A pool-floor robot runs on two endless tracks, each round a driven front wheel and an idle rear wheel. Design the track.
- The axles are 319.1 mm apart, fixed, with no adjuster. They stand 66 mm (front) and 39 mm (rear) over the floor.
- The wheels' drums have radii of 60 and 33 mm and lie within the first 25 mm from the track's inner edge.
- From 25 to 32 mm there is a groove down to radii of 52.8 and 25.8 mm. In the front one stand 41 even drive teeth, 2.6 mm thick. Caps with radii of 58.5 and 32.5 mm close the grooves' outer side; they are snapped on after the track.
- Drive force: up to 80 N on one track.
- It must grip wet tile and liner without marking them, and go on by hand over the wheels' outer side.
- Chlorinated water, sun and sand.
- 40,000 a year.

With fixed axles the track has to supply its own tension, so it must be elastic. I mould it endless in TPU, in its running shape, for a centre distance of 314.3 mm; on the wheels it is stretched by 1%.

The belt is 35 mm wide and 3 mm thick. Fifty cleats, 3 mm high, bring it to the floor and taper outward from 7.4 to 3.5 mm.

Drive and guidance share one row of 100 teeth, 5 mm wide, running in the groove. Stretched, their pitch is 9.42 mm, which matches 41 teeth at the belt's middle, 61.5 mm from the axis. They are 6.5 mm high, which leaves 0.7 mm to the groove's floor, and taper from 6.2 to 2.2 mm so that they roll in freely. Should one tooth take all 80 N, its 5 × 6.2 mm root sees 2.6 MPa in shear.

The model, in build123d:

```python
"""Track, as moulded. The origin is the centre of its front loop, x points to that of the rear loop, and z = 0 is its inner edge.

TRACK_IN, GUIDE_FROM and GUIDE_TO are distances from the robot's middle.
"""

import math
from build123d import *

DRAFT = 1.0
TRACK_IN, TRACK_W = 165, 35
TRACK_PULL = 2.4  # drawn into each wheel by this, so that it runs stretched by 1%
BELT_T, CLEAT_H = 3, 3
CLEATS, CLEAT_FOOT, CLEAT_TOP, CLEAT_MARGIN = 50, 9, 3.5, 1.5
GUIDE_H, GUIDE_FOOT, GUIDE_TIP, GUIDE_FROM, GUIDE_TO = 6.5, 6.2, 2.2, 191, 196  # two guide teeth to a cleat, tapered to roll into the sprocket
FRONT_AXLE, REAR_AXLE = (0, 66), (318, 39)
FRONT_DRUM, REAR_DRUM = (axle[1] - BELT_T - CLEAT_H for axle in (FRONT_AXLE, REAR_AXLE))
TRACK_SPAN = math.dist(FRONT_AXLE, REAR_AXLE) - 2 * TRACK_PULL


def polar(radius, degrees, about=(0, 0)):
    return (about[0] + radius * math.cos(math.radians(degrees)), about[1] + radius * math.sin(math.radians(degrees)))


def bearing_of(point, about):
    return math.degrees(math.atan2(point[1] - about[1], point[0] - about[0]))


def outline(corners, inset=0):
    """A face through corners (x, y, radius), moved in all round by inset."""
    points = [Vector(*c[:2]) for c in corners]
    hand = math.copysign(1, sum(a.cross(b).Z for a, b in zip(points, points[1:] + points[:1])))
    edges, ends = [], []
    for k, corner in enumerate(corners):
        come, go = (points[k] - points[k - 1]).normalized(), (points[(k + 1) % len(points)] - points[k]).normalized()
        turn = math.atan2(come.cross(go).Z, come.dot(go))
        left = Vector(0, 0, 1).cross(come + go).normalized()
        tip = points[k] + left * (hand * inset / math.cos(turn / 2))
        if len(corner) > 2 and corner[2]:
            radius = max(corner[2] - inset * math.copysign(1, hand * turn), 0.3)
            run, sag = radius * math.tan(abs(turn) / 2), radius * (1 / math.cos(turn / 2) - 1)
            ends.append((tip - come * run, tip + left * math.copysign(sag, turn), tip + go * run))
        else:
            ends.append((tip,))
    for this, following in zip(ends, ends[1:] + ends[:1]):
        edges += [Edge.make_three_point_arc(*this)] if len(this) > 1 else []
        edges.append(Edge.make_line(this[-1], following[0]))
    return Face(Wire(edges))


def wrap(circles, inset=0):
    """The face inside a band that is drawn anticlockwise round circles (x, y, radius)."""
    pairs = list(zip(circles, circles[1:] + circles[:1]))
    normals = [bearing_of(b, a) - math.degrees(math.acos((a[2] - b[2]) / math.dist(a[:2], b[:2]))) for a, b in pairs]
    edges = []
    for k, (a, b) in enumerate(pairs):
        start, sweep = normals[k - 1], (normals[k] - normals[k - 1]) % 360
        edges.append(Edge.make_three_point_arc(*(polar(a[2] - inset, start + sweep * f, a) for f in (0, 0.5, 1))))
        edges.append(Edge.make_line(polar(a[2] - inset, normals[k], a), polar(b[2] - inset, normals[k], b)))
    return Face(Wire(edges))


def prism(corners, start, end, draft=DRAFT, inset=0, shape=outline):
    """The outline at z = start, drawn to z = end, and narrowing that way by the draft."""
    body = Solid.extrude(Pos(0, 0, start) * shape(corners, inset), (0, 0, end - start))
    if not draft:
        return body
    walls = [f for f in body.faces() if abs(f.normal_at().Z) < 0.5]
    return body.draft(walls, Plane((0, 0, start), z_dir=(0, 0, end - start)), draft)


def track_circles(grow):
    return [(0, 0, FRONT_DRUM + grow), (TRACK_SPAN, 0, REAR_DRUM + grow)]


def track_stations(count):
    """Frames at even steps along the belt's middle, from its nose, with x pointing outward."""
    front, rear = FRONT_DRUM + BELT_T / 2, REAR_DRUM + BELT_T / 2
    lean = math.degrees(math.asin((front - rear) / TRACK_SPAN))
    nose, run, tail = front * math.radians(90 + lean), TRACK_SPAN * math.cos(math.radians(lean)), rear * math.radians(90 - lean)
    for k in range(count):
        s = 2 * (nose + run + tail) * (k / count if 2 * k <= count else 1 - k / count)
        if s <= nose:
            angle = 180 - math.degrees(s / front)
            at = polar(front, angle)
        elif s <= nose + run:
            angle = 90 - lean
            at = polar(s - nose, -lean, polar(front, angle))
        else:
            angle = 90 - lean - math.degrees((s - nose - run) / rear)
            at = polar(rear, angle, (TRACK_SPAN, 0))
        way = 1 if 2 * k <= count else -1
        yield Pos(at[0], way * at[1]) * Rot(0, 0, way * angle)


half = BELT_T / 2
cleat = prism([(0, -CLEAT_FOOT / 2), (half, -CLEAT_FOOT / 2 + 0.8), (half + CLEAT_H, -CLEAT_TOP / 2), (half + CLEAT_H, CLEAT_TOP / 2), (half, CLEAT_FOOT / 2 - 0.8), (0, CLEAT_FOOT / 2)], CLEAT_MARGIN, TRACK_W - CLEAT_MARGIN, 0)
guide = prism([(0, GUIDE_FOOT / 2), (-half, GUIDE_FOOT / 2), (-half - GUIDE_H, GUIDE_TIP / 2), (-half - GUIDE_H, -GUIDE_TIP / 2), (-half, -GUIDE_FOOT / 2), (0, -GUIDE_FOOT / 2)], GUIDE_FROM - TRACK_IN, GUIDE_TO - TRACK_IN, 0)
with BuildPart() as track:
    extrude(wrap(track_circles(BELT_T)) - wrap(track_circles(0)), TRACK_W, dir=(0, 0, 1))
    add([place * cleat for place in track_stations(CLEATS)])
    add([place * guide for place in track_stations(2 * CLEATS)])

result = track.part
```
